We need 80,000 double gears a year for the third reduction in a robot car's gearbox. The gear runs free on a fixed 2 mm steel pin, at up to 450 rpm, in grease. Along the pin, from the motor's axis, it has the room between a 4.4 mm collar of another turning gear at 1.9 mm and the housing's thrust face at 8 mm. On one side, from 6 to 11 mm off the pin's axis, the motor's pinion turns in this room and reaches up to 2.9 mm. Both mates are acetal and turn on an axle 11 mm away. The driver is a pinion with 11 teeth of module 0.6, shifted by 0.35, which reaches from 0.8 to 5.1 mm; the driven wheel has 25 unshifted teeth of module 0.6, from 5.25 to 7.85. Each stage reduces 25:11. A blocked car wheel puts 0.055 N m through the gear.

The ratio gives 25 teeth on the wheel and 11 on the pinion, both of module 0.6. The pinion is shifted by 0.35, which brings the centres to 11 mm and strengthens its feet. At a blocked wheel its teeth carry 55 / 3.3 = 17 N before the last stage's losses, so the pinion uses all the height there is, from 4.8 to 7.85 mm, and covers the driven wheel's full width.

I mould the gear in PA6, since both mates are acetal. The wheel lies from 3.3 to 4.8 mm, inside the driver's length, 0.45 mm below the driven wheel and 0.4 mm above the motor's pinion. A hub 7 mm across fills the space down to 2.05 and keeps the gear off its neighbour.

That leaves 0.15 mm of play at each end. The bore is 2.1 mm with a lead-in at the top, and the wall under the pinion's teeth is 1.65 mm.

The part in CadQuery (millimetres):

```python
"""Third gear."""

import math
import cadquery as cq


class Teeth:
    def __init__(self, module, count, shift, addendum, dedendum):  # the last three in modules
        self.module, self.count = module, count
        self.shift, self.addendum, self.dedendum = shift, addendum, dedendum


DRAFT = 1
LEAD_IN = 0.3
PIN_PLAY = 0.1
LAND_Z = 8
IDLER_D = 2
END_PLAY = 0.15  # at each thrust face
SLOW_PINION, SLOW_WHEEL = Teeth(0.6, 11, 0.35, 1, 1.35), Teeth(0.6, 25, 0, 1.1, 1.25)  # the last two stages, which bear a blocked wheel
PRESSURE_ANGLE, BACKLASH, ROOT_FILLET = 20, 0.04, 0.35  # the backlash comes off each tooth; the fillet is in modules
CROWN_TOP = 1.9
THIRD_WHEEL, THIRD_HUB_D = (3.3, 4.8), 7  # the hub's end takes the gate, outside the crown gear's collar
THRUST_Z = LAND_Z - END_PLAY
THIRD_BOTTOM = CROWN_TOP + END_PLAY


def polar(radius, degrees):
    return radius * math.cos(math.radians(degrees)), radius * math.sin(math.radians(degrees))


def rise(length, degrees=DRAFT):
    return length * math.tan(math.radians(degrees))


def base_radius(teeth):
    return teeth.module * teeth.count / 2 * math.cos(math.radians(PRESSURE_ANGLE))


def tooth_half_angle(teeth, radius):
    """Half the angle, in degrees, that an involute tooth fills at this radius."""
    alpha, phi = math.radians(PRESSURE_ANGLE), math.acos(min(1, base_radius(teeth) / radius))
    thickness = teeth.module * (math.pi / 2 + 2 * teeth.shift * math.tan(alpha)) - BACKLASH
    return math.degrees(thickness / (teeth.module * teeth.count) + math.tan(alpha) - alpha - math.tan(phi) + phi)


def gear_outline(teeth, z):
    """Involute spur teeth, the first of them on +x."""
    tip_r = teeth.module * (teeth.count / 2 + teeth.shift + teeth.addendum)
    root_r = teeth.module * (teeth.count / 2 + teeth.shift - teeth.dedendum)
    foot_r = max(root_r, base_radius(teeth))
    middle_r = (foot_r + tip_r) / 2
    foot, middle, tip = [tooth_half_angle(teeth, r) for r in (foot_r, middle_r, tip_r)]

    # the root fillet runs from the tooth's radial side to the root circle
    fillet_r = ROOT_FILLET * teeth.module
    side_r = math.sqrt((root_r + fillet_r) ** 2 - fillet_r**2)
    root = foot + math.degrees(math.asin(fillet_r / (root_r + fillet_r)))

    pitch = 360 / teeth.count
    outline = cq.Workplane("XY", origin=(0, 0, z)).moveTo(*polar(side_r, -foot))
    for i in range(teeth.count):
        a = i * pitch
        outline = (
            outline.lineTo(*polar(foot_r, a - foot))
            .threePointArc(polar(middle_r, a - middle), polar(tip_r, a - tip))
            .lineTo(*polar(tip_r, a + tip))
            .threePointArc(polar(middle_r, a + middle), polar(foot_r, a + foot))
            .lineTo(*polar(side_r, a + foot))
            .tangentArcPoint(polar(root_r, a + root), relative=False)
            .threePointArc(polar(root_r, a + pitch / 2), polar(root_r, a + pitch - root))
            .tangentArcPoint(polar(side_r, a + pitch - foot), relative=False)
        )
    return outline.close()


def running_bore(pin_d, bottom, top):
    """A gear's bore on its pin, with a lead-in at the top, which meets the pin first."""
    radius = (pin_d + PIN_PLAY) / 2
    return (
        cq.Workplane("XZ")
        .polyline([(0, bottom), (radius, bottom), (radius, top - LEAD_IN), (radius + LEAD_IN / 2, top), (0, top)])
        .close()
        .revolve(360, (0, 0), (0, 1))
    )


def compound_teeth(wheel_teeth, wheel, top):
    pinion = gear_outline(SLOW_PINION, wheel[1]).extrude(top - wheel[1])
    return gear_outline(wheel_teeth, wheel[0]).extrude(wheel[1] - wheel[0]).union(pinion)


hub_l = THIRD_WHEEL[0] - THIRD_BOTTOM
# hub, which spaces it from the crown gear
hub = (
    cq.Workplane("XZ")
    .polyline([
        (0, THIRD_BOTTOM),
        (THIRD_HUB_D / 2 - rise(hub_l), THIRD_BOTTOM),
        (THIRD_HUB_D / 2, THIRD_WHEEL[0]),
        (0, THIRD_WHEEL[0]),
    ])
    .close()
    .revolve(360, (0, 0), (0, 1))
)
gear = (
    compound_teeth(SLOW_WHEEL, THIRD_WHEEL, THRUST_Z)
    .union(hub)
    .cut(running_bore(IDLER_D, THIRD_BOTTOM, THRUST_Z))
)

result = gear
```
